This is the front end of a 60 mm square servo motor; it carries the shaft's main bearing and bolts to a gear unit by a 50 h7 pilot, 3 mm high, and four M5 screws on a 70 mm circle. Behind the mounting face it takes a 15 x 24 x 5 seal from 2.5 mm and a 15 x 35 x 11 bearing from 9 mm, clamped by a plate with three M3 screws at radius 21.5; a 25 x 4 service seal must fit from the front. At 8 mm it meets a tube of 55.4 bore with four M3 threads at radius 32 (58 degrees, then every 90) and a 2 mm dowel, 2 mm proud, at radius 30.4 and 114 degrees, seen from the rear. The winding begins at 23.5 mm. The bearing brings 304 N across and 127 N along at 95 °C. The tube joint must be IP65; 20,000 a year.

Most of this part is fits round one axis, with thick metal between them if left solid. At 20,000 a year I die-cast it in A380 and turn the fits. An annular hollow behind the pilot and six pockets under the bearing's shoulder keep the walls even.

The bearing's seat is 10.85 mm deep, so the 11 mm ring stands 0.15 mm proud and the plate clamps it. The hub round it is 2.6 mm thick at its rim. In front, a 25 mm recess, 4 mm deep from the pilot's face, is ready for the service seal.

A 5.5 mm spigot centres the tube. Its groove leaves 1.15 mm for a 1.5 mm O-ring, a squeeze of 23%. The M3 heads and their washers, 4 mm together, lie in pockets 4.2 mm deep, so they stay below the mounting face. The dowel's hole is 2.2 mm wide, as the dowel only sets the angle.

The model, in CadQuery:

```python
"""Flange."""

import math
import cadquery as cq

FRAME, FRAME_CORNER = 60, 3
MOUNT_CIRCLE, MOUNT_HOLE = 70, 5.5
PILOT_D, PILOT_H = 50, 3
POCKET_IN, POCKET_OUT, POCKET_DEPTH, POCKET_RIB, POCKET_DRAFT = 16.5, 21.3, 1, 3.2, 10
RECESS_D, RECESS_FLOOR = 25, 1
FLANGE_T = 8
LEAD_IN, EDGE = 0.5, 0.3
TIE_R, TIE_ANGLE = 32, 58
M3_CLEAR = 3.4
PITCH = {2: 0.4, 2.5: 0.45, 3: 0.5, 5: 0.8}
NOTCH_R, NOTCH_DEPTH, NOTCH_FLARE = 3.6, 4.2, 42
DOWEL_D = 2
DOWEL_OUT = 2
DOWEL_PLAY = 0.2
DOWEL_R = 30.4
DOWEL_ANGLE = 114
STOCK, DRAFT_OUT, DRAFT_IN, CAST_FILLET, ROOT = 0.5, 1.5, 3, 0.9, 0.55
SPIGOT_D, SPIGOT_L, SPIGOT_IN, SPIGOT_PLAY = 55.4, 5.5, 24.7, 0.04
GLAND_DEPTH = 1.15
GLAND_W = 2
GLAND_FROM = 1.7
BOSS_D = 6.6
HUB_CORING = (13.7, 16.6, 2.5)  # pockets under the front bearing: two radii and the rib between them
FRONT_BEARING, FRONT_BEARING_AT = (15, 35, 11, 21.4), 9  # 6202
FRONT_BEARING_END = FRONT_BEARING_AT + FRONT_BEARING[2]
NIP = 0.15  # the outer ring stands so far out of its seat, more than its width's tolerance, so that the retainer clamps it
HUB_END = FRONT_BEARING_END - NIP
SEAL_D, SEAL_W, SEAL_AT, THROAT_D, RELIEF_D = 24, 5, 2.5, 17, 31
RETAINER_R = 21.5
SEAT_PLAY = 0.02
BRAKE_TAP_DEPTH = 6.5


def polar(radius, angle):
    return radius * math.cos(math.radians(angle)), radius * math.sin(math.radians(angle))


def circle_of(radius, first, count):
    return [polar(radius, first + k * 360 / count) for k in range(count)]


def lean(depth, angle):
    return depth * math.tan(math.radians(angle))


def turned(*points):
    """A solid revolved about z, from (r, z) or (r, z, corner radius)."""
    outline = [p[:2] for p in points]
    section = cq.Sketch().polygon([*outline, outline[0]])
    for r, z, radius in (p for p in points if len(p) == 3):
        section = section.vertices(cq.selectors.NearestToPointSelector((r, z, 0))).fillet(radius).reset()
    return cq.Workplane("XZ").placeSketch(section).revolve(360, (0, 0), (0, 1))


def screw_pocket(height, angle, radius, flare, back):
    """Room for the head of the housing screw at that angle, open to the nearest side of the frame.
    One wall spreads by flare toward the middle of that side, the other by back toward the corner."""
    out = 90 * round(angle / 90)
    hand = 1 if angle > out else -1
    middle = cq.Vector(*polar(TIE_R, angle))
    ways = (out - hand * flare, out + hand * back)
    feet = [middle + cq.Vector(*polar(radius, way + side * hand * 90)) for way, side in zip(ways, (-1, 1))]
    ends = [foot + cq.Vector(*polar(4 * radius, way)) for foot, way in zip(feet, ways)]
    far = middle + cq.Vector(*polar(5 * radius, sum(ways) / 2))
    near = middle - cq.Vector(*polar(radius, sum(ways) / 2))
    return (
        cq.Workplane("XY", origin=(0, 0, height))
        .moveTo(feet[0].x, feet[0].y)
        .threePointArc((near.x, near.y), (feet[1].x, feet[1].y))
        .lineTo(ends[1].x, ends[1].y)
        .lineTo(far.x, far.y)
        .lineTo(ends[0].x, ends[0].y)
        .close()
    )


def tapped_holes(places, d, depth, start, way, pitches=3):
    """Tapped holes, plain at the major diameter, drilled so many pitches deeper; way: +1 or -1 along z."""
    core, run_on = (d - PITCH[d]) / 2, pitches * PITCH[d]
    shape = [(0, 0), (d / 2, 0), (d / 2, depth), (core, depth), (core, depth + run_on), (0, depth + run_on + lean(core, 20))]
    hole = turned(*[(r, start + way * z) for r, z in shape])
    return [hole.translate((x, y, 0)) for x, y in places]


def dowel_hole(place, d, depth, start, way):
    """A blind hole for a dowel or peg, with a lead-in; way: +1 or -1 along z."""
    r = d / 2
    shape = [(0, 0), (r + EDGE, 0), (r, EDGE), (r, depth), (0, depth + lean(r, 20))]
    return turned(*[(x, start + way * z) for x, z in shape]).translate((*place, 0))


def spigot_path(way):
    """(r, z) from the tip of a spigot to its root at z = 0, past its O-ring groove; way: the side on which it stands."""
    r = (SPIGOT_D - SPIGOT_PLAY) / 2
    floor = SPIGOT_D / 2 - GLAND_DEPTH
    path = [(r - LEAD_IN, SPIGOT_L), (r, SPIGOT_L - LEAD_IN), (r, GLAND_FROM + GLAND_W), (floor, GLAND_FROM + GLAND_W),
            (floor, GLAND_FROM), (r, GLAND_FROM), (r, 0)]
    return [(radius, way * z) for radius, z in path]


def arc_pocket(inside, outside, rib, span, depth, draft):
    """A cast pocket between two radii and two ribs that lie span apart; its mouth is at z = 0, its floor above."""
    tip = cq.Vector(0, rib / 2 / math.sin(math.radians(span / 2)))
    sides = [tip + cq.Vector(*polar(FRAME, 90 + side * span / 2)) for side in (-1, 1)]
    arc = (
        cq.Sketch()
        .circle(outside)
        .circle(inside, mode="s")
        .polygon([tip, *sides, tip], mode="i")
        .vertices()
        .fillet(2 * ROOT)
    )
    return cq.Workplane("XY").placeSketch(arc).extrude(depth, taper=draft).faces(">Z").edges().fillet(ROOT)


def flange_casting():
    """The front flange as it leaves the die; z = 0 is the mounting face."""
    back, spigot_top, hub_top = FLANGE_T + STOCK, FLANGE_T + SPIGOT_L, HUB_END + STOCK
    seat, seal, seal_end = FRONT_BEARING[1] / 2 - STOCK, SEAL_D / 2 - STOCK, SEAL_AT + SEAL_W
    recess, throat, relief = RECESS_D / 2 - STOCK, THROAT_D / 2 - STOCK, RELIEF_D / 2 - STOCK
    hub, floor, spigot = FRONT_BEARING[1] / 2 + 2.6, 2, SPIGOT_D / 2 + STOCK
    coring_mouth = FRONT_BEARING_AT + STOCK + 2 * ROOT

    casting = (
        cq.Workplane("YX", origin=(0, 0, back))
        .placeSketch(cq.Sketch().rect(FRAME, FRAME).vertices().fillet(FRAME_CORNER))
        .extrude(back + STOCK, taper=DRAFT_OUT)
        .faces(">Z")
        .workplane(origin=(0, 0, back))
        .hole(PILOT_D)
    )
    casting = casting.union(turned(
        (PILOT_D / 2 + STOCK, -PILOT_H), (PILOT_D / 2 + STOCK + 0.15, -STOCK, ROOT), (spigot - 1, -STOCK), (spigot + 1, back),
        (spigot + 0.2, back, ROOT), (spigot, spigot_top),
        (SPIGOT_IN, spigot_top), (SPIGOT_IN - 0.5, floor, CAST_FILLET), (hub + 0.7, floor, CAST_FILLET), (hub, hub_top),
        (seat + 0.2, hub_top), (seat - 0.25, FRONT_BEARING_AT + STOCK, ROOT), (relief, FRONT_BEARING_AT + STOCK),
        (relief - 0.15, seal_end + STOCK, ROOT), (seal + 0.1, seal_end + STOCK), (seal - 0.2, SEAL_AT + STOCK, ROOT),
        (throat, SEAL_AT + STOCK), (throat - 0.2, RECESS_FLOOR - STOCK), (recess - 0.2, RECESS_FLOOR - STOCK, ROOT),
        (recess + 0.1, -PILOT_H)))

    boss = (
        cq.Workplane("YX", origin=(0, RETAINER_R + 0.7, hub_top))
        .placeSketch(cq.Sketch().rect(BOSS_D + 0.6, BOSS_D).vertices().fillet(1.2))
        .extrude(hub_top - floor + 0.5, taper=-DRAFT_OUT)
    )
    for k in range(3):
        casting = casting.union(boss.rotate((0, 0, 0), (0, 0, 1), 120 * k))
    boss_places = circle_of(RETAINER_R + 0.7, 90, 3)

    def at_boss_foot(edge):
        x, y, z = edge.Center().toTuple()
        return floor - 0.1 < z < spigot_top - 0.5 and any(math.dist((x, y), p) < 0.75 * BOSS_D for p in boss_places)

    casting = casting.edges().filter(at_boss_foot).fillet(ROOT)

    coring = arc_pocket(*HUB_CORING, 60, coring_mouth - floor, DRAFT_IN)
    coring = coring.rotate((0, 0, 0), (1, 0, 0), 180).translate((0, 0, coring_mouth))
    for k in range(6):
        casting = casting.cut(coring.rotate((0, 0, 0), (0, 0, 1), 60 * k))
    pocket = arc_pocket(POCKET_IN, POCKET_OUT, POCKET_RIB, 90, POCKET_DEPTH, POCKET_DRAFT).translate((0, 0, -PILOT_H))
    for k in range(4):
        casting = casting.cut(pocket.rotate((0, 0, 0), (0, 0, 1), 90 * k))

    for k in range(4):
        notch = screw_pocket(NOTCH_DEPTH, TIE_ANGLE + 90 * k, NOTCH_R - 0.15, NOTCH_FLARE, 0)
        casting = casting.cut(notch.extrude(-(NOTCH_DEPTH + 2 * STOCK), taper=-DRAFT_IN))

    def at_notch_floor(edge):
        c = edge.Center()
        return (abs(c.z - NOTCH_DEPTH) < 0.01 and max(abs(c.x), abs(c.y)) < FRAME / 2 - STOCK
                and c.Length > PILOT_D / 2)

    casting = casting.edges().filter(at_notch_floor).fillet(ROOT)

    for x, y in circle_of(MOUNT_CIRCLE / 2, 45, 4):
        casting = casting.cut(cq.Workplane(obj=cq.Solid.makeCone(
            MOUNT_HOLE / 2 - 0.3, MOUNT_HOLE / 2 - 0.75, FLANGE_T + 2 * STOCK, cq.Vector(x, y, -STOCK))))
    return casting


def flange_turned():
    """The turned faces, as (r, z) in the order of cutting: pilot, recess, seats, spigot."""
    seat, seal, seal_end, recess = (FRONT_BEARING[1] + SEAT_PLAY) / 2, SEAL_D / 2, SEAL_AT + SEAL_W, RECESS_D / 2
    return (
        [(PILOT_D / 2 - 0.4, -PILOT_H), (PILOT_D / 2, 0.4 - PILOT_H), (PILOT_D / 2, 0)],
        [(recess + 0.4, -PILOT_H), (recess, 0.4 - PILOT_H), (recess, RECESS_FLOOR), (THROAT_D / 2, RECESS_FLOOR)],
        [(seat + LEAD_IN, HUB_END), (seat, HUB_END - LEAD_IN), (seat, FRONT_BEARING_AT), (RELIEF_D / 2, FRONT_BEARING_AT),
         (RELIEF_D / 2, seal_end), (seal + LEAD_IN, seal_end), (seal, seal_end - LEAD_IN), (seal, SEAL_AT), (THROAT_D / 2, SEAL_AT)],
        [(r, FLANGE_T + z) for r, z in spigot_path(1)],
    )


pilot, recess, seats, spigot = flange_turned()
flange = (
    flange_casting()
    .cut(turned(*pilot, (FRAME, 0), (FRAME, -PILOT_H)))
    .cut(turned(*spigot, (FRAME, FLANGE_T), (FRAME, FLANGE_T + SPIGOT_L)))
    .cut(turned((0, -PILOT_H), *recess, *seats[::-1], (FRAME, HUB_END), (FRAME, HUB_END + 1), (0, HUB_END + 1)))
    .copyWorkplane(cq.Workplane("XY", origin=(0, 0, HUB_END)))
    .pushPoints(circle_of(MOUNT_CIRCLE / 2, 45, 4))
    .hole(MOUNT_HOLE)
    .pushPoints(circle_of(TIE_R, TIE_ANGLE, 4))
    .hole(M3_CLEAR)
)
for hole in tapped_holes(circle_of(RETAINER_R, 90, 3), 3, BRAKE_TAP_DEPTH, HUB_END, -1):
    flange = flange.cut(hole)
flange = flange.cut(dowel_hole(polar(DOWEL_R, DOWEL_ANGLE), DOWEL_D + DOWEL_PLAY, DOWEL_OUT + LEAD_IN, FLANGE_T, -1))

result = flange
```
